We need a fork that carries a tilting camera head on top of a turning servo, 40 a year. Datum: the pan servo's output face and axis, z up, x along the tilt axis.

The pan output has four M2.5 threads on a 20 mm circle and a 10 mm hollow centre. The tilt axis is at z = 70. On the +x side the tilt servo's output face stands at x = 28, with the same thread circle and a hollow centre. On the other side an 8 mm pin, 26 mm long, must hold a bearing that lies from x = -23 to -18.

The head is 50 mm wide and sweeps a radius of 43.3 mm. A 3 mm cable comes up through the pan servo and enters the head through the tilt servo; it must be protected from rain and branches. The head may be pushed back with 100 N.

A one-piece fork keeps pin and servo in line, so it is milled from a 6061-T6 block on five sides.

The cross bar is 25 mm thick. Its top is 45 mm below the tilt axis, which clears the sweeping head by 1.7 mm. That depth also hides the cable: a 14 mm hole rises from the pan servo and meets a 10 mm cross hole at z = 13. From there the cable climbs a 7 mm deep channel in the +x arm to the hollow tilt output. Both outer sides are tapped for flat covers.

The arms are 10 mm thick and grow to 16 mm at the tilt axis, where they meet the servo's face and grip the pin in a 7.97 mm press hole. Pushed with 100 N, each arm bends by 50 N x 45 mm, which is about 1.3 MPa over the 32.7 mm depth that it has at the bar. Four long screws go down through the bar into the pan servo.

CAD program (CadQuery, mm):

```python
"""Yoke."""

import math
import cadquery as cq

PRESS = 0.03  # off every bore that holds a ring or a pin
PITCH = {2.5: 0.45, 3: 0.5, 4: 0.7, 5: 0.8, 6: 1, 12: 1.75}
CLEAR = {2.5: 2.9, 3: 3.4, 4: 4.5, 5: 5.5, 6: 6.6}
SUNK_HEAD = 2.24  # ISO 10642, times the thread
PAN_Z = 330
TILT_Z = 403
SERVO_OUT_PCD = 20
YOKE_W, YOKE_T, YOKE_BAR, YOKE_ARM, YOKE_GAP, COVER_T = 92, 34, 25, 12, 56, 2


def tap(body, face, points, size, depth):
    """Blind tapped holes; the core runs three pitches deeper."""
    body = body.copyWorkplane(face).pushPoints(points).hole(size, depth)
    return body.copyWorkplane(face).pushPoints(points).hole(size - PITCH[size], depth + 3 * PITCH[size])


def wrap(face, *circles):
    """The outline of a band laid anticlockwise round circles (x, y, radius)."""
    normals = []
    for (x, y, r), (u, v, s) in zip(circles, circles[1:] + circles[:1]):
        normals.append(math.atan2(v - y, u - x) - math.acos((r - s) / math.hypot(u - x, v - y)))
    rim = lambda c, t: (c[0] + c[2] * math.cos(t), c[1] + c[2] * math.sin(t))
    band = face.moveTo(*rim(circles[0], normals[-1]))
    for k, circle in enumerate(circles):
        start, end = normals[k - 1], normals[k]
        band = band.threePointArc(rim(circle, start + (end - start) % math.tau / 2), rim(circle, end))
        band = band.lineTo(*rim(circles[(k + 1) % len(circles)], end))
    return band.close()


SERVO_T = 3
YOKE_Z = PAN_Z + SERVO_T
YOKE_UP, YOKE_SIDE, YOKE_WELL = TILT_Z - YOKE_Z, YOKE_W / 2 - COVER_T, 7
YOKE_COVER_SCREWS = [(-10, 7), (10, 7), (-10, YOKE_UP - 22), (10, YOKE_UP - 22)]
TRUNNION_D = 8

right = cq.Workplane("YZ", origin=(YOKE_SIDE, 0, 0))
left = cq.Workplane("ZY", origin=(-YOKE_SIDE, 0, 0))  # local x is up
hub = cq.Workplane("YZ", origin=(YOKE_SIDE, 0, YOKE_UP))
bar_top = cq.Workplane("XY", origin=(0, 0, YOKE_BAR))

yoke = wrap(
    cq.Workplane("YZ"),
    (0, YOKE_UP, YOKE_T / 2 - 2),
    (2 - YOKE_T / 2, 2, 2),
    (YOKE_T / 2 - 2, 2, 2),
).extrude(YOKE_SIDE, both=True)

inner, boss = YOKE_W / 2 - YOKE_ARM, YOKE_GAP / 2
half = [(inner, YOKE_BAR), (inner, YOKE_UP - 20), (boss, YOKE_UP - 14), (boss, YOKE_UP + 30)]
gap = (
    cq.Workplane("XZ")
    .polyline(half + [(-x, z) for x, z in half[::-1]])
    .close()
    .extrude(YOKE_T, both=True)
    .edges("|Y")
    .filter(lambda e: e.Center().z < YOKE_UP - 17)
    .fillet(3.3)
)

yoke = (
    yoke.cut(gap)
    .copyWorkplane(hub)
    .hole(26, YOKE_WELL)
    .copyWorkplane(right)
    .pushPoints([(0, YOKE_UP / 2 + 4)])
    .slot2D(YOKE_UP - 4, 11, 90)
    .cutBlind(-YOKE_WELL)
    .copyWorkplane(hub)
    .hole(12, YOKE_ARM + 8)
    .copyWorkplane(hub)
    .polarArray(SERVO_OUT_PCD / 2, 45, 360, 4)
    .hole(CLEAR[2.5], YOKE_ARM + 8)
    .copyWorkplane(right)
    .pushPoints([(0, 13)])
    .hole(10, YOKE_SIDE)
    .copyWorkplane(cq.Workplane("XY"))
    .circle(14 / 2)
    .cutBlind(18)
    .copyWorkplane(left)
    .pushPoints([(YOKE_UP, 0)])
    .hole(TRUNNION_D - PRESS, YOKE_ARM + 8)
    .copyWorkplane(bar_top)
    .polarArray(SERVO_OUT_PCD / 2, 45, 360, 4)
    .cskHole(CLEAR[2.5], SUNK_HEAD * 2.5, 90, YOKE_BAR)
)
yoke = tap(yoke, right, YOKE_COVER_SCREWS, 2.5, 5)
yoke = tap(yoke, left, [(z, y) for y, z in YOKE_COVER_SCREWS], 2.5, 5)

result = yoke
```
